A sideboard stands on two black steel sled legs, and each leg has an upright at either end of its runner. That makes 12,000 uprights a year.

Heights are from the floor, distances from the runner's outer end.

- Runner: S235 flat tube, 50 mm wide, 10 mm high, 1.5 mm wall, with 2 mm corner radii. Its underside is at 5 mm. Its end is cut at 45°, longest along the underside.
- Above: a 4 mm steel plate with its underside at 116 mm, to be welded on. It has a 4 mm vent hole, 5 mm in from the runner's end.
- The corner should look like one bent bar.
- Load: 300 N downwards, on a floor pad centred 22.5 mm in from the runner's end, and 50 N sideways at the floor in any direction when the cabinet is shoved.
- It gets splashed by floor mops.

For the corner to read as one bar, the upright has to be the same 50 × 10 × 1.5 mm tube as the runner, with a matching 45° cut at its foot. It is sawn from S235, which welds well. The outer face is 111 mm long, from 5 to 116 mm above the floor, and the inner face 101 mm.

The upper end is cut square and closes against the plate. The tube's middle lies 5 mm in from the runner's end, right under the vent, so hot air can escape during welding.

Sideways load across the thin direction is the worst case. There the tube has a section modulus of about 550 mm³, so 50 × 116 / 550 = 11 N/mm², against a yield of 235. The pad stands 17.5 mm inside the tube's middle, which adds 300 × 17.5 / 550 = 10, and the downward load itself adds under 2.

Powder coat goes on after welding, so that it covers the seams against mop water.

The model, in CadQuery:

```python
"""Post. The origin is in the tube's middle, 10 mm above the floor and 5 mm in from the runner's end; +Y points outwards."""

import cadquery as cq

LEG_H = 120
TUBE_W = 50
TUBE_H = 10
TUBE_R = 2
GLIDE_H = 5
TUBE_WALL = 1.5
STRAP_T = 4
POST_H = LEG_H - STRAP_T - GLIDE_H


def flat_tube(plane, length):
    outer = (
        cq.Workplane(plane)
        .rect(TUBE_W, TUBE_H)
        .extrude(length)
        .edges("|Z")
        .fillet(TUBE_R)
    )
    bore = (
        cq.Workplane(plane)
        .rect(TUBE_W - 2 * TUBE_WALL, TUBE_H - 2 * TUBE_WALL)
        .extrude(length)
        .edges("|Z")
        .fillet(TUBE_R - TUBE_WALL)
    )
    return outer.cut(bore)


# 45 degree mitre across the foot of the tube
mitre = (
    cq.Workplane("YZ")
    .polyline([(-TUBE_H, TUBE_H), (-TUBE_H, -TUBE_H), (TUBE_H, -TUBE_H)])
    .close()
    .extrude(TUBE_W, both=True)
)

post = flat_tube(cq.Plane.XY(origin=(0, 0, -TUBE_H / 2)), POST_H).cut(mitre)

result = post
```
